Two of these reach over a robot's rotating brush to hold the spray rail in front of it; 400 a year. Someone will lean on the rail, so allow 50 N downward on each.

Measure forward and up from the head's hinge axis, with the head at rest. The brush is a cylinder of 65 mm radius centred 136 forward and 55 down. Behind it stands a 40 mm high beam, tilted so that its rear face is square to a line running 22° downward from the hinge, and 45 mm along that line. M5 nuts sit in that face 10 mm above and below the line. The rail's flat top is level, 32 down, with an M5 screw 230 forward. A flat tie, 30 mm wide, joins the two straps from underneath, centred 112 forward and 21 up.

Bristles must never touch. Everything is soaked.

One folded strip can do this: up the beam's rear face, over the brush, down in front and out to a level foot. I cut it from 6 mm thick 5052, 30 mm wide, and bend it to a 9 mm radius, foot first.

The upper beam screw alone would allow a thinner strip. There 50 N acts at 185 mm, or 9.2 N m, and the 5.5 mm hole leaves 24.5 mm of width. At 4 mm thick the stress is 9,200 / (24.5 × 4² / 6) = 141 MPa, under the 190 or so that 5052-H32 yields at. At 3 mm it would be 250. The weld and the brush ask for more, so the strip is 6 mm thick, and the stress at the screw is 63 MPa.

Welding the tie softens the metal, to roughly 90 MPa. At the tie's rear edge the load would give a 4 mm strip about 83 MPa. But the softening reaches some 25 mm further back, where 50 N at 158 mm would give it 7,900 / (30 × 4² / 6) = 99 MPa. So a 4 mm strap could bend for good behind the weld. At 6 mm thick the stress there is 7,900 / (30 × 6² / 6) = 44 MPa. The welded strap is to be load-tested.

The top passes nearly 13 mm above the bristles. The closest point is the front lower bend, about 4 mm away. That is while nobody leans on the rail. Under 50 N this bend of a 4 mm strip would sink about 8 mm and swing back about 4, which would take it some 7 mm towards the brush and into the bristles. The 6 mm strip is 1.5³ = 3.4 times as stiff: the load takes about 2 mm of the gap and leaves about 2.

The thicker strip needs longer screws, which I ask of the head's designer: M5 × 12 with a washer at the beam, and M5 × 20 at the rail. The strap is anodised after welding.

The part in build123d (millimetres):

```python
"""Spray strap. From the back of the beam over the brush; the origin is the hinge axis, and forward is -x."""

from collections import namedtuple
from math import cos, radians, sin
from build123d import *

CLEAR = {3: 3.4, 4: 4.5, 5: 5.5, 6: 6.6, 10: 10.5}
LEAD_IN = 0.5
SHEET, BEND_R = 2, 2
PROFILE_H = 40
ROW = 10
FRAME_Z = 120
HINGE_X = -90
HEAD_TILT = 22
BEAM_BACK = 45
STRIP_T = 6
STRAP_R = 9
STRAP_W = 30
STRAP_TOP = 38
STRAP_RISE = 3
STRAP_DROP_X = -292
STRAP_FOOT = 38
STRAP_SCREW_X = -320
SPRAY_Z = 88
Z = Vector(0, 0, 1)
Bore = namedtuple("Bore", "at along d depth thread thread_depth pitch", defaults=(0, 0, 0))


def polar(radius, angle):
    return radius * cos(radians(angle)), radius * sin(radians(angle))


def beside(points, distance, closed=False):
    """The line that runs at a distance to the left of a line of corners."""
    line = [Vector(p) for p in points]
    lefts = [Z.cross(b - a).normalized() for a, b in zip(line, line[1:] + line[:1] if closed else line[1:])]
    pairs = zip([lefts[-1], *lefts], lefts) if closed else zip([lefts[0], *lefts], [*lefts, lefts[-1]])
    return [p + (m + n) * (distance / (1 + m.dot(n))) for p, (m, n) in zip(line, pairs)]


def bent(points, thick=SHEET, radius=BEND_R):
    """Section of bent sheet: the corners follow one face, and the metal lies to their left."""
    near, far = [Vector(p) for p in points], beside(points, thick)
    with BuildSketch() as sketch:
        Polygon(*[(p.X, p.Y) for p in near + far[::-1]], align=None)
        for a, b, c, opposite in zip(near, near[1:], near[2:], far[1:]):
            outer, inner = (b, opposite) if (b - a).cross(c - b).Z > 0 else (opposite, b)
            fillet(sketch.vertices().sort_by_distance(outer)[0], radius + thick)
            fillet(sketch.vertices().sort_by_distance(inner)[0], radius)
    return sketch.sketch


def cut(bores):
    """Cuts holes in the piece that is being built; each starts a little outside its face."""
    tools = []
    for bore in bores:
        start = Plane(Vector(bore.at) - Vector(bore.along) * LEAD_IN, z_dir=bore.along)
        tools.append(Solid.make_cylinder(bore.d / 2, bore.depth + LEAD_IN, start))
        if bore.thread:
            tools.append(Solid.make_cylinder(bore.thread / 2, bore.thread_depth + LEAD_IN, start))
    add(tools, mode=Mode.SUBTRACT)


def on_head(forward, up):
    """Side view of a point of the head, from the hinge."""
    return Vector(-forward, up).rotate(Axis.Z, HEAD_TILT)


STRAP_KNEE, STRAP_WAY = on_head(BEAM_BACK, STRAP_TOP), Vector(polar(1, 180 - STRAP_RISE))

drop, foot = STRAP_DROP_X - HINGE_X, SPRAY_Z - FRAME_Z
front = STRAP_KNEE + STRAP_WAY * ((drop + STRIP_T - STRAP_KNEE.X) / STRAP_WAY.X)
with BuildPart() as part:
    extrude(Plane.XZ * bent([(drop - STRAP_FOOT, foot), (front.X, foot), front, STRAP_KNEE, on_head(BEAM_BACK, -PROFILE_H / 2)], STRIP_T, STRAP_R), STRAP_W / 2, both=True)
    forward = on_head(1, 0)
    cut([Bore((p.X, 0, p.Y), (-forward.X, 0, -forward.Y), CLEAR[5], STRIP_T) for p in (on_head(BEAM_BACK, -ROW), on_head(BEAM_BACK, ROW))])
    cut([Bore((STRAP_SCREW_X - HINGE_X, 0, foot), Z, CLEAR[5], STRIP_T)])

result = part.part
```
